Round the height dial on top of a robotic mower runs a trim ring that joins the dial's fixed drum to its cover, and it must go on in one push from above and then stay on. Taking the drum's top edge as datum, the drum is 90.25 mm in radius with a bead out to 91 mm, whose flat underside lies 1.6 mm below the edge; the cover's foot, 86.9 to 90.1 mm in radius, stands 2.5 mm above the edge and is bonded there. The mower's housing comes in to a radius of 95.7 mm, the ring sees sun, rain and a hand tugging at the dial, and 100,000 are needed a year.

Sun and rain point to ASA, and the closed round shape to a moulding that snaps on. A lip of 90.5 mm radius passes over the drum's 91 mm bead and hooks under it by 0.5 mm; the ring stretches by 0.5 / 90.5, about 0.6%. The mouth flares to 91.4 mm so that it finds the bead. The ring is also to strip off the mould's core, with no slides. There the undercut is 0.65 mm, from the lip to the 91.15 mm groove above it, a stretch of 0.7%, which is shallow enough. But a lip with its upper face square to the axis would lock on the core and shear. That face therefore slopes at 45 degrees, from 90.5 mm radius at 2.2 mm below the drum's edge to 91.15 mm at 1.55 mm below it. This keeps 0.1 mm of play under the bead, and with the mouth's flare at only 23 degrees, pulling the ring off still takes over twice the push that puts it on.

Inside, a 2.5 mm shelf lies on the drum's edge and carries the cover's foot. A low collar, 0.1 mm clear of the foot at its base, centres the cover while the adhesive sets. The outside radius of 94.5 mm leaves at least 1.2 mm to the housing.

The part in build123d (millimetres):

```python
"""Dial rim. Z is the dial's axis, pointing up; the drum's top edge lies at z = 261."""

import math
from build123d import *

DIAL_R = 94.5
RIM_Z = 256.5
BEAD_Z = 259.4
SHELF_IN_RIM_Z = 261
RING_Z = 263.5


def legs(corners):
    """The directions in which an outline reaches and leaves each of its corners."""
    ways = [(Vector(b[:2]) - Vector(a[:2])).normalized() for a, b in zip(corners, [*corners[1:], corners[0]])]
    return [(ways[k - 1], ways[k]) for k in range(len(ways))]


def grown(corners, grow):
    """Corners (x, y, radius), moved outward by grow."""
    hand = math.copysign(1, sum(Vector(corners[k - 1][:2]).cross(Vector(c[:2])).Z for k, c in enumerate(corners)))
    moved = []
    for corner, (a, b) in zip(corners, legs(corners)):
        tip = Vector(corner[:2]) + Vector(a.Y + b.Y, -a.X - b.X) * (hand * grow / (1 + a.dot(b)))
        moved.append((tip.X, tip.Y, max(corner[2] + grow * math.copysign(1, a.cross(b).Z * hand), 0.4) if len(corner) > 2 and corner[2] else 0))
    return moved


def outline(corners, grow=0.0, z=0.0):
    """A wire through corners (x, y, radius), moved outward by grow."""
    bends, count = [], len(corners)
    for (x, y, r), (a, b) in zip(grown(corners, grow), legs(corners)):
        tip, half = Vector(x, y, z), math.radians(a.get_angle(b)) / 2
        bends.append((tip - a * (r * math.tan(half)), tip + (b - a).normalized() * (r / math.cos(half) - r), tip + b * (r * math.tan(half)), r))
    edges = []
    for k, (start, middle, end, r) in enumerate(bends):
        if r:
            edges.append(Edge.make_three_point_arc(start, middle, end))
        following = bends[(k + 1) % count][0]
        assert (following - end).dot(legs(corners)[k][1]) > 0, f"the radii at {corners[k]} overlap"
        edges.append(Edge.make_line(end, following))
    return Wire(edges)


def section(corners):
    """A half section (radius, z, corner radius) to revolve about Z."""
    return Plane.XZ * Face(outline(corners))


with BuildPart() as rim:
    revolve(section([(91.4, RIM_Z), (DIAL_R, RIM_Z), (DIAL_R - 0.1, 262, 2), (91, RING_Z + 3), (90.3, RING_Z + 3), (90.2, RING_Z), (84, RING_Z), (84, SHELF_IN_RIM_Z), (91.1, SHELF_IN_RIM_Z), (91.15, BEAD_Z + 0.05), (90.5, BEAD_Z - 0.6), (90.5, 258.6)]), Axis.Z)  # the lip's upper face slopes at 45 degrees, so that the ring strips off the mould's core

result = rim.part
```
